This part closes the left end of a weatherproof camera head, and must come off for service. Seen from the side, with the tilt axis as datum, the head's 3 mm shell has a round back of 98 mm radius, a flat front 140 mm ahead, and 53 mm corner radii centred 87 mm ahead, 25 above and 19 below; a foam strip 1.5 mm thick, to be squeezed to 1 mm, runs round its end. That end is not flat: at mid height it lies 150 mm from the head's middle at the front and draws in by 9 mm per 100 toward the rear, and it curves in by 18 mm at 98 above and below. Five countersunk M3 × 8 screws pass inward through the shell, 9 mm from its end: four on the round back at 96° and 40° above and below the rearward horizontal, the fifth 82 mm ahead and 76 below. The cap faces rain, 0 to 40 °C and the odd knock, and 80 left-hand ones are made a year.

The cap works like a lid with a rim. Its plate is 4 mm thick, follows the shell's outline and bulges outward at mid height, which stiffens it; its outer edge is rounded by 2.5 mm.

Inside the shell runs a rim 2.75 mm thick, with 0.25 mm of play and 5 mm deep beyond the plate. It centres the cap and backs the foam strip. It stops short of the front.

The screws enter from the shell's side, so they need something to bite on behind it. Five bosses stand there, nearly 9 mm deep, each with a 4 mm bore for a brass M3 insert. Their axes lie 10 mm behind the plate, which sets the 1 mm gap that squeezes the foam by a third.

Bosses that point five different ways would need slides in a mould. At 80 a year, printed PA12, filled and painted, is the cheaper way. Three scallops and a row of 1 mm deep dashes mark the outer face.

The part in CadQuery (millimetres):

```python
"""Left cap."""

import math
import cadquery as cq

WALL = 3
HEAD_R = 98
FACE_Y = -140
BROW_R = 53
BROW_Z = 25
CHIN_Z = -19
HEAD_X, HEAD_TAPER, BARREL, SIDE_CAP_T = 155, 0.09, 18, 4
GLASS_Y = -126
SLITS, SLIT_Z, SLIT_L, DASHES = (-112, -22, 56), -50, 22, [(-133, 5, 6), (-84, 3, 32), (-6, 0, 30), (58, -2, 24)]  # y, z, length
CAP_SCREWS = (96, 40, -40, -96, -140)


def block(x0, x1, y0, y1, z0, z1):
    return cq.Workplane().box(x1 - x0, y1 - y0, z1 - z0, centered=False).translate((x0, y0, z0))


def barrel(inset):
    """Between the head's two sides: they bulge at mid height and draw together toward the rear."""
    sections = []
    for y in (FACE_Y - 30, HEAD_R + 10):
        x, sag = HEAD_X - inset - HEAD_TAPER * (y - FACE_Y), BARREL * (110 / HEAD_R) ** 2
        sections.append(
            cq.Workplane("XZ", origin=(0, y, 0))
            .moveTo(x - sag, -110)
            .threePointArc((x, 0), (x - sag, 110))
            .lineTo(sag - x, 110)
            .threePointArc((-x, 0), (sag - x, -110))
            .close()
            .val()
        )
    return cq.Workplane(obj=cq.Solid.makeLoft(sections, True))


def side_x(y, z):
    return HEAD_X - HEAD_TAPER * (y - FACE_Y) - BARREL * (z / HEAD_R) ** 2


def head_body(inset):
    """The head from the side, drawn across: a round back about the tilt axis, and tangents to the brow and the chin."""
    r, b, y = HEAD_R - inset, BROW_R - inset, FACE_Y + BROW_R
    ends, brows, mids = [], [], []
    for k, z in ((1, BROW_Z), (-1, CHIN_Z)):
        a = math.atan2(abs(z), y) - math.acos((HEAD_R - BROW_R) / math.hypot(y, z))
        m = (a + math.pi) / 2
        ends.append((r * math.cos(a), k * r * math.sin(a)))
        brows.append((y + b * math.cos(a), z + k * b * math.sin(a)))
        mids.append((y + b * math.cos(m), z + k * b * math.sin(m)))
    return (
        cq.Workplane("YZ", origin=(-180, 0, 0))
        .moveTo(*ends[0])
        .lineTo(*brows[0])
        .threePointArc(mids[0], (y - b, BROW_Z))
        .lineTo(y - b, CHIN_Z)
        .threePointArc(mids[1], brows[1])
        .lineTo(*ends[1])
        .threePointArc((r, 0), ends[0])
        .close()
        .extrude(360)
    )


def on_back(angle):
    """The place of a screw that holds a side cap: on the round back of the head, or further on along the flat under the chin."""
    chin = math.degrees(math.acos((HEAD_R - BROW_R) / math.hypot(FACE_Y + BROW_R, CHIN_Z)) + math.atan2(CHIN_Z, FACE_Y + BROW_R))
    a, along = math.radians(max(angle, chin)), math.radians(min(angle - chin, 0))
    y = HEAD_R * (math.cos(a) - along * math.sin(a))
    z = HEAD_R * (math.sin(a) + along * math.cos(a))
    return cq.Plane((side_x(y, z) - SIDE_CAP_T - 10, y, z), (1, 0, 0), (0, math.cos(a), math.sin(a)))


inside = head_body(WALL + 0.25).intersect(barrel(2))
rim = (
    inside.intersect(block(100, 180, GLASS_Y + 18, 110, -110, 110))
    .cut(head_body(2 * WALL))
    .cut(barrel(SIDE_CAP_T + 5))
)

cap = (
    head_body(0)
    .intersect(block(100, 180, -200, 200, -110, 110))
    .intersect(barrel(0))
    .faces(">X")
    .edges()
    .fillet(2.5)
    .cut(barrel(SIDE_CAP_T))
    .union(rim)
)
for a in CAP_SCREWS:
    boss = cq.Workplane(on_back(a)).center(7, 0).slot2D(26, 12).extrude(-12)
    cap = cap.union(boss.intersect(inside))
for a in CAP_SCREWS:
    cap = cap.cut(cq.Workplane(on_back(a)).circle(2).extrude(-10))  # M3 inserts
for y in SLITS:
    cap = cap.cut(
        cq.Workplane()
        .cylinder(SLIT_L, 3.5)
        .rotate((0, 0, 0), (0, 1, 0), -math.degrees(2 * BARREL * SLIT_Z / HEAD_R**2))
        .translate((side_x(y, SLIT_Z) + 1.8, y, SLIT_Z))
    )
for y, z, length in DASHES:
    cap = cap.cut(
        cq.Workplane()
        .box(2, length, 1.6)
        .rotate((0, 0, 0), (0, 0, 1), math.degrees(HEAD_TAPER))
        .translate((side_x(y, z), y, z))
    )

result = cap
```
